On its "B" setting a leaf shutter stays open while the release is held. Design the lever that does this. Datum: its fixed post, seen from the front, x right, y up; heights from the lens board.

- Post: 1.9 mm diameter, heights 5.9 to 9.55.
- Release: at rest, its 2 mm round nose at (0.4, 12.1), height 8.8 to 9.6, holds your lever back. Pressed, it moves away.
- Blade lever: with the blades open, the corner of its tail is at (17.8, -8.3), height 8.6 to 9.5. It pushes left with 1.3 N. After a clockwise turn of 6 degrees your lever must block it.
- Speed ring: except on B, a rib of 23.9 mm inner radius about (20.3, 5.4), height 11.2 to 12.3, must hold your lever off. It lies in directions of 228 to 253 degrees at 1/25, 220 to 245 at 1/50 and 212 to 237 at 1/125. On B it moves to 236 to 261, and the ring's bore, of 25 mm radius, stops your lever after its 6 degrees.
- Spring: at height 7.3, pulling with 1.5 N towards (17.5, -9.8) when the blades are shut, and with up to 1.8 N towards (18.7, -9.9) when they are open.
- Keep clear of the light's opening, 10.6 mm in radius about (20.3, 5.4), and of two posts that rise past 9.5 mm: one of 3.4 mm diameter at (-2.7, 5.4), one of 1.6 mm at (3.3, 3.0).

60,000 a year.

Four neighbours at three heights ask for arms and pins in one piece. The loads stay under 2 N and there are no blows, so I die cast it in zinc and nickel plate it. A stamping would need two pins riveted in.

The arms lie at 8.6 to 9.5 mm, level with the release and the blade lever. One reaches up to the release's nose. A broad one, 19.5 mm long, ends in the tip that drops behind the tail.

A 1.6 mm pin rises to 12.2 mm at (6.2, -12.6). It sits 0.2 mm inside the ring's rib, so the lever can hardly move until B takes the rib away. Another 1.6 mm pin points down at (5.2, -1.5) for the spring. At rest the pull of 1.5 N passes 1.7 mm from the post, which gives 2.5 N mm clockwise. Once the tip has dropped, 1.8 N passes only 0.8 mm from it, which leaves 1.4 N mm. That still holds the tip in: the tip's end slants by 27 degrees, so the tail's 1.3 N to the left bears on it with 1.5 N square to the slant. This passes 0.5 mm on the other side of the post and pushes the tip out with 0.7 N mm.

The hub is 4 mm across and 3.55 mm long, so that the long arm doesn't droop. Its 2.0 mm bore is loose enough on the post to be used as cast.

CAD program (FreeCAD, mm):

```python
"""Bulb lever. Origin: the lens axis at the lens board's face, seen from the front; the lever's post stands at BULB."""

import FreeCAD as App
import Part
from FreeCAD import Vector
from math import cos, radians, sin, tan


def polar(r, angle, at=(0, 0)):
    return (at[0] + r * cos(radians(angle)), at[1] + r * sin(radians(angle)))


PIN_D = 2
FELT_GAP = 0.7
LEVER_Z = (8.6, 9.5)
GEAR_Z = (5.95, 6.9)
BULB = polar(21, 195)
BULB_PIN = polar(22.9, 232)
BULB_HOOK = (-15.1, -6.9)
RING_Z = (12.3, 14.7 - FELT_GAP)


def bar(a, b, width, z0, z1):
    """A round-ended bar from a to b."""
    start, end = Vector(a[0], a[1], z0), Vector(b[0], b[1], z0)
    along = (end - start).normalize() * (width / 2)
    side = Vector(-along.y, along.x, 0)
    outline = Part.Wire([
        Part.LineSegment(start - side, end - side).toShape(),
        Part.Arc(end - side, end + along, end + side).toShape(),
        Part.LineSegment(end + side, start + side).toShape(),
        Part.Arc(start + side, start - along, start - side).toShape(),
    ])
    return Part.Face(outline).extrude(Vector(0, 0, z1 - z0))


def post(at, d, z0, z1):
    """A round post or hole along z."""
    return Part.makeCylinder(d / 2, z1 - z0, Vector(at[0], at[1], z0))


def hub(body, at, top, bore):
    """The long bearing of the lever, on its fixed post."""
    height = top - GEAR_Z[0]
    bearing = Part.makeCone(
        2, 2 - height * tan(radians(0.6)), height, Vector(at[0], at[1], top), Vector(0, 0, -1)
    )
    return body.fuse(bearing).cut(post(at, bore, GEAR_Z[0], top))


ELBOW, FEELER_ANGLE = (-19.9, 1.5), 112

under, top = LEVER_Z
corners = [
    Vector(*polar(r, a, BULB), under)
    for r, a in ((1.3, 65), (19.45, -18.3), (19.45, -23.2), (17, -26.7), (1.3, 245))
]
prop = Part.Face(Part.makePolygon(corners + corners[:1])).extrude(Vector(0, 0, top - under))
feeler = bar(BULB, ELBOW, 2, under, top).fuse(bar(ELBOW, polar(5.2, FEELER_ANGLE, ELBOW), 2, under, top))
lever = (
    prop.fuse(feeler)
    .fuse(bar(polar(9, -28, BULB), BULB_PIN, 2.2, under, top))
    .fuse(post(BULB_HOOK, 2.2, under, top))
    .fuse(post(BULB_PIN, 1.6, top, RING_Z[0] - 0.1))
    .fuse(post(BULB_HOOK, 1.6, GEAR_Z[0] + 0.1, under))
)

result = hub(lever, BULB, top, PIN_D).removeSplitter()
Part.show(result)
```
